Design the coupling between the turning wrist shaft of a sprue picker and the bar that carries its gripper.

- Datum: the vertical shaft axis and the bar's top face. The bar is 20 mm wide and runs crosswise, its middle 6 mm in front of the axis. It takes M4 screws from above anywhere along that middle line.
- The shaft is 12 mm in diameter and ends 0.5 mm above the bar. A flat on its front, 5 mm from the axis, runs from 6.9 to 21.1 mm above the bar.
- A separate cap, 36 mm wide and 14 mm high, bears on the flat from 7 to 21 mm above the bar. Two M4 screws pass back through it, 22 mm apart, at 14 mm height.
- Fixed screw heads start 22.4 mm above the bar.
- Pull 130 N downward, torque 0.9 N m. When the sprue is stripped, it pulls the jaws forward with up to 154 N, 170 mm below the bar's top face.
- The gripper must come off without disturbing the wrist. Number a year: 400.

The coupling has to come off often yet hold without play, so it is a split clamp: the shaft sits in a 12 mm bore and the cap presses it in by its flat. The flat also sets the angle and carries the torque.

The front face lies 4.5 mm ahead of the axis, 0.5 mm behind the flat. The cap therefore bears on the shaft and never on the clamp. Its two screws must be drawn up evenly, with the same gap at both ends: closed at one end, it leaves the bar 1.6° askew. The bore's open side is 7.9 mm wide, less than the shaft, so the clamp comes off only downward. The bore has to be reamed before the step opens it.

I mill the part from 6061-T6. The block is 36 mm wide to match the cap, and 21 mm high, which passes under the fixed screw heads. Two M4 threads take the cap's screws.

Ears 5 mm thick lie on the bar, with screws 24 mm to each side, outside the block, where a key reaches them. Each carries 65 N of the downward pull; at the ear's root, 16.5 mm wide where it meets the block, that is about 6 MPa. Stripping asks far more: 154 N at 170 mm is 26 N m, which levers the bar about its front edge, 10 mm ahead of the screws. That makes 1.3 kN a screw and about 115 MPa at the ear's root. The bar's front edge also presses up with 2.6 kN on the 5 mm plate, 11.5 mm ahead of the block. Where the plate meets the block's front, 28 mm wide without the bore, that is about 260 MPa if the ears take no share, and 6061-T6 yields at 240 MPa. So in 6061-T6 the part doesn't safely bear the stripping. It must be milled from 42CrMo4, bought hardened and tempered, which yields at 650 MPa or more; the shape stays, and it weighs about 80 g more.

CAD program (FreeCAD, mm):

```python
"""Tool clamp. The origin is on the shaft axis, 216 mm above the bar's top face; X points back and Z up."""

import FreeCAD as App
import Part
from FreeCAD import Vector

X, Z = Vector(1, 0, 0), Vector(0, 0, 1)
BOTH = (-1, 1)

CLEAR = {3: 3.4, 4: 4.5, 5: 5.5, 6: 6.6, 8: 9, 10: 11}
COUNTERBORE = {4: (8, 4.5), 5: (9.5, 5.5), 10: (18, 10.5)}
PINION_D = 12
PINION_FLAT = 5
TOOL_CLAMP_X, TOOL_CLAMP_HALF, TOOL_CLAMP_Z, TOOL_EAR_HALF, TOOL_EAR_T = (-15, 12), 18, (-216, -195), 30, 5
TOOL_CAP_Z = (-209, TOOL_CLAMP_Z[1])
TOOL_CAP_SCREWS = [Vector(TOOL_CLAMP_X[0] + COUNTERBORE[4][1], s * 11, sum(TOOL_CAP_Z) / 2) for s in BOTH]
BAR = 20
BAR_X = -6
BAR_SCREWS = [Vector(BAR_X, s * 24, TOOL_CLAMP_Z[0] + TOOL_EAR_T) for s in BOTH]


def about(half, middle=0):
    return middle - half, middle + half


def block(x, y, z):
    return Part.makeBox(x[1] - x[0], y[1] - y[0], z[1] - z[0], Vector(x[0], y[0], z[0]))


def drill(points, way, d, depth):
    return [Part.makeCylinder(d / 2, depth, p, way) for p in points]


(front, back), (low, high) = TOOL_CLAMP_X, TOOL_CLAMP_Z

ears = block((BAR_X - BAR / 2, back), about(TOOL_EAR_HALF), (low, low + TOOL_EAR_T))
corners = [e for e in ears.Edges if abs(e.BoundBox.ZLength - TOOL_EAR_T) < 0.01]
ears = ears.makeFillet(3, corners)

clamp = ears.fuse(block((0.5 - PINION_FLAT, back), about(TOOL_CLAMP_HALF), TOOL_CLAMP_Z)).removeSplitter()

holes = [Part.makeCylinder(PINION_D / 2, high - low, Vector(0, 0, low))]
holes += drill(TOOL_CAP_SCREWS, X, 4, back - front)
holes += drill(BAR_SCREWS, -Z, CLEAR[4], TOOL_EAR_T)

result = clamp.cut(holes).removeSplitter()
Part.show(result)
```
